- Job: close a wing servo's gear room, steady three shafts and hang the servo in its frame.
- Datum: output axis; servo bottom z = 0; lead end +y. The case below ends at z 17.2, with a 9.14 mm spigot on the axis and lips 9.14 mm over their outer faces.
- Frame: body 30 × 10.8 mm, centred at y −9.3; 4.8 mm grommets 37.2 apart.
- Gears: 8.7 mm wheels at y 0, −6.75 and −12.15; gear tops at z 24.9, 24.95 and 22.7.
- Output bearing: 8 × 2, z 26.2–28.2, 5 mm shaft. The arm's hub starts at z 29.25.
- 1.2 mm pins: y −6.75, top z 26.4, 70 N, in a brass bush (3.6 mm, rim 4.0, z 25–26.25); y −12.15, top z 25, 26 N.
- Four 1.2 mm screws from below, tips z 21; x ±3.95, y 4.25 and −22.85.
- Label: 9.7 × 5.8 mm.
- Quantity: 30,000 yearly.

The wheels set the walls: a room 9.2 mm wide at its mouth clears them and leaves about 0.8 mm of nylon beside them, thinning to 0.67 mm at the seam. Injection moulding in PA6-GF30 forms room, seats and ears in one shot. One core makes the gear room, the bearing seat and the far pin's seat together, so their spacing does not depend on a second setting.

The same core carries the brass bush, which the nylon grips round its rim. The far pin's load is light enough for nylon: 26 N over 1.65 × 1.2 mm is 13 MPa. Its boss hangs well below the ceiling, so a 0.85 mm rib ties it to both side walls.

The bearing sits on crush ribs in a 9.6 mm boss, under a shoulder with a 6 mm hole. The boss ends at z 29, just under the arm's hub.

Each ear's grommet hole opens to the tip through a 2.7 mm slot. The screws cut their own threads in 1.0 mm pilots.

CAD program (build123d, mm):

```python
"""Top cover."""

from collections import namedtuple
from math import asin, atan, cos, degrees, hypot, radians, tan
from build123d import *

LENGTH, WIDTH, HEIGHT = 30, 10.8, 29
NEAR_END = 5.7  # the lead end, from the output axis
FAR_END = NEAR_END - LENGTH
MIDDLE = NEAR_END - LENGTH / 2
CORNER_R, EDGE_R = 1.0, 0.4
DRAFT = 0.5
WALL, END_WALL = 0.8, 0.9
LEAD_IN = 0.3  # at the mouth of each seat
INSIDE_R = 0.3  # in the mouldings' inside corners
LID_Z, SEAM_Z, ROOF_Z = 2.0, 17.2, 27
SEAM_INSET = (SEAM_Z - LID_Z) * tan(radians(DRAFT))  # the case below narrows by this much on each side, from LID_Z up to the seam
EAR_Z, EAR_T, EAR_L, EAR_R = 18.6, 2.0, 6.4, 1.2
EAR_HOLE_D, EAR_SPACING, EAR_SLOT = 4.8, 37.2, 2.7  # for rubber grommets
EAR_STEP_L, EAR_STEP_H = 0.5, 0.3
BEVEL_L, BEVEL_H, BEVEL_R = 3.4, 2.5, 3.0
PLINTH_W, PLINTH_Y, PLINTH_H, PLINTH_RAMP = 9.8, -6.4, 1.0, 0.9
BOSS_D, SHAFT_HOLE_D = 9.6, 6.0
MARK_D, MARK_H = 2.2, 0.2  # backs each pin's seat
FRAME_Y, FRAME_W, FRAME_L, FRAME_H, LABEL_Z = -15.8, 10.6, 6.8, 0.4, 27.15
LABEL_W = 9.7
LABEL_L = 5.8
LABEL_R = 0.4
LABEL_PLAY = 0.3
CEILING_Z, GEAR_ROOM_R, WAIST_R = 26, 4.6, 0.5
SCREW_X = 3.95
SCREW_INSET = 1.45
SCREW_SPOTS = [(x, y) for y in (NEAR_END - SCREW_INSET, FAR_END + SCREW_INSET) for x in (-SCREW_X, SCREW_X)]
PILOT_D = 1.0
PILOT_TOP = 23.6
COLUMN_R = 1.5
Gear = namedtuple("Gear", "teeth shift addendum backlash")
MODULE = 0.3  # in every stage, as no finer hob is at hand
FAST_BACKLASH = 0.01
SLOW_BACKLASH = 0.012
PINION, WHEEL = Gear(8, 0.6, 0.8, FAST_BACKLASH), Gear(28, -0.6, 1.1, FAST_BACKLASH)  # the pinion is topped, to keep a land on its tips
LAST_PINION, OUTPUT_WHEEL = Gear(17, 0.5, 1, SLOW_BACKLASH), Gear(28, -0.5, 1, SLOW_BACKLASH)
CENTRES = MODULE * (PINION.teeth + WHEEL.teeth) / 2
NEAR_PIN_Y = -MODULE * (LAST_PINION.teeth + OUTPUT_WHEEL.teeth) / 2
FAR_PIN_Y = NEAR_PIN_Y - CENTRES
PIN_D = 1.2
PIN_FLOAT = 0.2
NEAR_PIN_Z = 14.4
NEAR_PIN_L = 12
END_PLAY = 0.05  # at each of a pin's three thrust faces
HUB_PROUD = 0.1
WHEEL_GAP = 0.25
FAST_WHEEL_T = 0.7
THIRD_WHEEL_T = 1.0
FOURTH_WHEEL_T = 1.9
FIRST_PINION_L = 1.1
SECOND_PINION_L = 1.4
THIRD_PINION_L = 2.35
FOURTH_PINION_L = 2.45
FIRST_Z = SEAM_Z + 0.2  # the underside of each wheel
SECOND_Z = FIRST_Z + FAST_WHEEL_T + WHEEL_GAP
THIRD_Z = FIRST_Z + FAST_WHEEL_T + FIRST_PINION_L + END_PLAY + HUB_PROUD
FOURTH_Z = SECOND_Z + FAST_WHEEL_T + SECOND_PINION_L + END_PLAY + HUB_PROUD
BUSH_D, BUSH_L, BUSH_RIM_D, BUSH_RIM_T, BUSH_PROUD, BUSH_BOSS_D = 3.6, 1.25, 4.0, 0.4, 0.15, 5.2
BUSH_Z = FOURTH_Z + FOURTH_WHEEL_T + FOURTH_PINION_L + END_PLAY
FAR_BOSS_D, FAR_BOSS_RIB = 3.2, 0.85
FAR_BOSS_Z = THIRD_Z + THIRD_WHEEL_T + THIRD_PINION_L + END_PLAY
UPPER_BEARING, UPPER_BEARING_Z = (5, 8, 2), 26.2  # MR85
SEAT_RIBS, SEAT_RIB_R, SEAT_PLAY, SEAT_GRIP = 8, 0.4, 0.1, 0.09  # crush ribs grip the bearing's outer ring
ON_BASE = (Align.CENTER, Align.CENTER, Align.MIN)
HANGING = (Align.CENTER, Align.CENTER, Align.MAX)


def level(z):
    return Plane.XY.offset(z)


def case_outline(z, inset=0):
    with BuildSketch(level(z)) as outline:
        with Locations((0, MIDDLE)):
            RectangleRounded(WIDTH - 2 * inset, LENGTH - 2 * inset, max(CORNER_R - inset, LEAD_IN))
    return outline.sketch


def seat(x, y, z, d, depth, lead=LEAD_IN, flare=0.5):
    """A round seat with a lead-in at its mouth z, flare times as wide as deep; a negative depth runs downward."""
    way = 1 if depth > 0 else -1
    with BuildPart() as hole:
        with BuildSketch(Plane.XZ):
            Polygon((0, 0), (d / 2 + lead * flare, 0), (d / 2, way * lead), (d / 2, depth), (0, depth), align=None)
        revolve(axis=Axis.Z)
    return Pos(x, y, z) * hole.part


def ribbed_seat(z, d, depth):
    """A seat on the output axis with crush ribs, whose ends are bevelled behind its mouth z."""
    way, rib_d = 1 if depth > 0 else -1, d - SEAT_GRIP
    with BuildPart() as hole:
        add(seat(0, 0, z, d + SEAT_PLAY, depth, LEAD_IN / 2))
        with BuildSketch(level(z + way * LEAD_IN)):
            with PolarLocations(rib_d / 2 + SEAT_RIB_R, SEAT_RIBS):
                Circle(SEAT_RIB_R)
        extrude(amount=depth, mode=Mode.SUBTRACT)
        add(seat(0, 0, z + way * LEAD_IN, rib_d - SEAT_PLAY, 2 * way * LEAD_IN, LEAD_IN - 0.04))
    return hole.part


def gear_room(z):
    """The hollow of the top cover, with columns for the far screws. Its waist closes round three quarters of the spigot on the case below."""
    with BuildSketch(level(z)) as room:
        with BuildLine():
            waist, end = GEAR_ROOM_R * cos(asin(NEAR_PIN_Y / 2 / GEAR_ROOM_R)), FAR_END + END_WALL
            ThreePointArc((waist, NEAR_PIN_Y / 2), (0, GEAR_ROOM_R), (-waist, NEAR_PIN_Y / 2))
            for side in (-1, 1):
                RadiusArc((side * waist, NEAR_PIN_Y / 2), (side * GEAR_ROOM_R, NEAR_PIN_Y), side * GEAR_ROOM_R)
            Polyline((GEAR_ROOM_R, NEAR_PIN_Y), (GEAR_ROOM_R, end), (-GEAR_ROOM_R, end), (-GEAR_ROOM_R, NEAR_PIN_Y))
        make_face()
        fillet(room.vertices().sort_by_distance((0, NEAR_PIN_Y / 2, 0))[:2], WAIST_R)
        with Locations(*SCREW_SPOTS[2:]):
            RectangleRounded(2 * COLUMN_R, 2 * COLUMN_R, 0.75, mode=Mode.SUBTRACT)
    return room.sketch


def end_bevel(inset=0):
    """The side view of the top cover, with the bevel at its far end."""
    slope = BEVEL_H / BEVEL_L
    drop = inset * hypot(1, slope)
    with BuildSketch(Plane.YZ) as side:
        Polygon((FAR_END - 1, SEAM_Z), (NEAR_END + 1, SEAM_Z), (NEAR_END + 1, HEIGHT), (FAR_END + BEVEL_L + (HEIGHT - ROOF_Z + drop) / slope, HEIGHT),
                (FAR_END - 1, ROOF_Z - BEVEL_H - slope - drop), align=None)
    return side.sketch


def make_pin_bush():
    """Moulded into the top cover, and keyed there by its rim; its underside is the fourth cluster's thrust face"""
    with BuildPart() as bush:
        Cylinder(BUSH_D / 2, BUSH_L, align=ON_BASE)
        with Locations((0, 0, BUSH_L)):
            Cylinder(BUSH_RIM_D / 2, BUSH_RIM_T, align=HANGING)
        add(seat(0, 0, 0, PIN_D, BUSH_L, flare=1), mode=Mode.SUBTRACT)
    return bush.part


with BuildPart() as cover:
    # Shell, widest at the ears, with the far end bevelled
    extrude(case_outline(EAR_Z), ROOF_Z - EAR_Z, taper=DRAFT)
    extrude(end_bevel(), WIDTH, both=True, mode=Mode.INTERSECT)
    fillet(cover.edges().filter_by(Axis.X).filter_by_position(Axis.Z, ROOF_Z, ROOF_Z).sort_by(Axis.Y)[0], BEVEL_R)
    upright = lambda f: abs(f.normal_at().Z) < 0.1
    rim = [e for f in cover.faces() if upright(f) for e in f.edges() if e.bounding_box().min.Z > EAR_Z + EAR_T]
    fillet(rim, EDGE_R)
    extrude(case_outline(EAR_Z), SEAM_Z - EAR_Z, taper=degrees(atan(SEAM_INSET / (EAR_Z - SEAM_Z))))
    # Ears, each with a slotted grommet hole and a step at its root
    with BuildSketch(level(EAR_Z)):
        with Locations((0, MIDDLE)):
            RectangleRounded(WIDTH, LENGTH + 2 * EAR_L, EAR_R)
    extrude(amount=EAR_T, taper=DRAFT)
    with Locations((0, MIDDLE, EAR_Z + EAR_T)):
        Box(WIDTH - 0.3, LENGTH + 2 * EAR_STEP_L, EAR_STEP_H, align=ON_BASE)
    with BuildSketch(level(EAR_Z)):
        with Locations((0, MIDDLE)), PolarLocations(EAR_SPACING / 2, 2, start_angle=90):
            Circle(EAR_HOLE_D / 2)
            Rectangle(EAR_L, EAR_SLOT, align=(Align.MIN, Align.CENTER))
    extrude(amount=EAR_T, mode=Mode.SUBTRACT)
    # Plinth with its ramp, and the bearing boss
    with BuildSketch(level(ROOF_Z)):
        Circle(PLINTH_W / 2)
        Rectangle(PLINTH_W, -PLINTH_Y, align=(Align.CENTER, Align.MAX))
    extrude(amount=PLINTH_H)
    with BuildSketch(Plane.YZ):
        Polygon((PLINTH_Y, ROOF_Z), (PLINTH_Y + PLINTH_RAMP, ROOF_Z + PLINTH_H), (PLINTH_Y, ROOF_Z + PLINTH_H), align=None)
    extrude(amount=WIDTH, both=True, mode=Mode.SUBTRACT)
    with Locations((0, 0, ROOF_Z)):
        Cylinder(BOSS_D / 2, HEIGHT - ROOF_Z, align=ON_BASE)
    fillet(cover.edges().group_by(Axis.Z)[-1], EDGE_R)
    # Marks over the pins, and the label's frame
    with Locations((0, NEAR_PIN_Y, ROOF_Z), (0, FAR_PIN_Y, ROOF_Z)):
        Cylinder(MARK_D / 2, MARK_H, align=ON_BASE)
    with BuildSketch(level(ROOF_Z - EDGE_R)):
        with Locations((0, FRAME_Y)):
            RectangleRounded(FRAME_W, FRAME_L, LABEL_R)
    extrude(amount=FRAME_H + EDGE_R)
    with BuildSketch(level(LABEL_Z)):
        with Locations((0, FRAME_Y)):
            RectangleRounded(LABEL_W + LABEL_PLAY, LABEL_L + LABEL_PLAY, LABEL_R)
    extrude(amount=FRAME_H, mode=Mode.SUBTRACT)
    # Gear room
    with BuildPart(mode=Mode.SUBTRACT) as room:
        extrude(gear_room(SEAM_Z), CEILING_Z - SEAM_Z, taper=DRAFT)
        extrude(end_bevel(END_WALL), WIDTH, both=True, mode=Mode.INTERSECT)
        fillet(room.edges().group_by(Axis.Z)[-1], INSIDE_R)
    # Boss round the near pin's bush, with room for the pin's end
    with BuildSketch(level(CEILING_Z)):
        with Locations((0, NEAR_PIN_Y)):
            Circle(BUSH_BOSS_D / 2)
    extrude(amount=BUSH_Z + BUSH_PROUD - CEILING_Z, taper=2 * DRAFT)
    with Locations((0, NEAR_PIN_Y, BUSH_Z)):
        add(make_pin_bush(), mode=Mode.SUBTRACT)
        Cylinder(BUSH_D / 2, BUSH_L, align=ON_BASE, mode=Mode.SUBTRACT)
        Cylinder(PIN_D / 2, NEAR_PIN_Z + NEAR_PIN_L + PIN_FLOAT - BUSH_Z, align=ON_BASE, mode=Mode.SUBTRACT)
    # Boss and seat of the far pin, ribbed to both side walls
    with Locations((0, FAR_PIN_Y, FAR_BOSS_Z)):
        Cone(FAR_BOSS_D / 2, FAR_BOSS_D / 2 + 0.05, CEILING_Z - FAR_BOSS_Z, align=ON_BASE)
    with BuildSketch(level(CEILING_Z)):
        with Locations((0, FAR_PIN_Y)):
            Rectangle(2 * GEAR_ROOM_R + WALL, FAR_BOSS_RIB)
    extrude(amount=FAR_BOSS_Z + LEAD_IN - CEILING_Z, taper=DRAFT)
    add(seat(0, FAR_PIN_Y, FAR_BOSS_Z, PIN_D, CEILING_Z - FAR_BOSS_Z, flare=1), mode=Mode.SUBTRACT)
    # Bearing seat, shaft hole and screw pilots
    add(ribbed_seat(CEILING_Z, UPPER_BEARING[1], UPPER_BEARING_Z + UPPER_BEARING[2] - CEILING_Z), mode=Mode.SUBTRACT)
    with Locations((0, 0, CEILING_Z)):
        Cylinder(SHAFT_HOLE_D / 2, HEIGHT - CEILING_Z, align=ON_BASE, mode=Mode.SUBTRACT)
    for x, y in SCREW_SPOTS:
        add(seat(x, y, SEAM_Z, PILOT_D, PILOT_TOP - SEAM_Z, LEAD_IN / 2), mode=Mode.SUBTRACT)

result = cover.part
```
